Needed: the piece that squeezes the packing around a valve's shaft. Distances run outward along the shaft from the valve's centre plane.

- Packing bore: 20 mm, mouth at 68 mm
- Outer end of the packing: 64 mm when loose, 62.5 mm when tight; later tightening must be possible
- Shaft: 13.9 mm; a spring bends it slightly, and it must not rub
- Two M5 studs, opposite each other, 16.5 mm from the shaft's axis, ending at 99 mm; lock nuts 6.2 mm high
- The body's rims reach out to about 86 mm beside the lower stud; the nuts should stand beyond them
- Squeeze: about 800 N in all
- Outdoors, with some seepage
- 600 a year

The nuts set the layout. The flange's outer face is at 90 mm, beyond the body's rims, and its inner face at 85 mm. A sleeve 22.5 mm long reaches back to the tight packing. The flange then stands 17 mm from the bore's mouth, so there is room for later tightening. With loose packing the nuts still fit fully on their studs.

The sleeve is 19.8 mm outside, to enter the 20 mm bore. Its own bore is 14.4 mm, 0.25 mm clear of the shaft all round.

Each stud pulls 400 N about 6.6 mm outside the sleeve. The 5 mm flange bends there at about 33 MPa.

It is an investment casting in 316, painted black, since an oval flange with a sleeve would waste much bar. The sleeve is turned and reamed in one chucking, so that both diameters run true.

The part in FreeCAD (millimetres):

```python
"""Gland. Z points outward along the shaft, from the flange's inner face, 85 mm from the valve's centre plane."""

import FreeCAD as App
import Part
from FreeCAD import Vector
from math import sqrt

BOX_D, BOX_FLOOR, BOX_WASHER = 20, 52, 1.5  # stuffing box, with a DIN 988 washer on its floor
PACKING_RINGS = 3
PACKING = 3
GLAND_X, GLAND_THICK, GLAND_D, GLAND_EAR = 85, 5, 26, 12
GLAND_PLAY, GLAND_BORE = 0.2, 14.4  # clear of the shaft as the spring bends it
STUD_R = 16.5
M5 = {"d": 5, "pitch": 0.8, "hole": 5.5, "flats": 8, "nut": 4.7, "lock nut": 6.2, "washer": (10, 5.3, 1)}
PACKING_X = BOX_FLOOR + BOX_WASHER
NOSE_LENGTH = GLAND_X - PACKING_X - PACKING * PACKING_RINGS
EARS = [(-STUD_R, 0), (STUD_R, 0)]


def gland_flange():
    lean = (GLAND_D - GLAND_EAR) / 2 / STUD_R  # sine of the angle of the sides, which touch boss and ears
    rise = sqrt(1 - lean**2)
    boss_r, ear_r = GLAND_D / 2, GLAND_EAR / 2
    boss_x, boss_y = boss_r * lean, boss_r * rise
    ear_x, ear_y = STUD_R + ear_r * lean, ear_r * rise
    outline = [
        Part.Arc(Vector(-boss_x, boss_y, 0), Vector(0, boss_r, 0), Vector(boss_x, boss_y, 0)),
        Part.LineSegment(Vector(boss_x, boss_y, 0), Vector(ear_x, ear_y, 0)),
        Part.Arc(Vector(ear_x, ear_y, 0), Vector(STUD_R + ear_r, 0, 0), Vector(ear_x, -ear_y, 0)),
        Part.LineSegment(Vector(ear_x, -ear_y, 0), Vector(boss_x, -boss_y, 0)),
        Part.Arc(Vector(boss_x, -boss_y, 0), Vector(0, -boss_r, 0), Vector(-boss_x, -boss_y, 0)),
        Part.LineSegment(Vector(-boss_x, -boss_y, 0), Vector(-ear_x, -ear_y, 0)),
        Part.Arc(Vector(-ear_x, -ear_y, 0), Vector(-STUD_R - ear_r, 0, 0), Vector(-ear_x, ear_y, 0)),
        Part.LineSegment(Vector(-ear_x, ear_y, 0), Vector(-boss_x, boss_y, 0)),
    ]
    wire = Part.Wire([curve.toShape() for curve in outline])
    return Part.Face(wire).extrude(Vector(0, 0, GLAND_THICK))


nose = Part.makeCylinder((BOX_D - GLAND_PLAY) / 2, NOSE_LENGTH, Vector(0, 0, -NOSE_LENGTH))
bore = Part.makeCylinder(GLAND_BORE / 2, NOSE_LENGTH + GLAND_THICK + 2, Vector(0, 0, -NOSE_LENGTH - 1))

result = gland_flange().fuse(nose).removeSplitter().cut(bore)
for x, y in EARS:
    result = result.cut(Part.makeCylinder(M5["hole"] / 2, GLAND_THICK + 2, Vector(x, y, -1)))

Part.show(result)
```
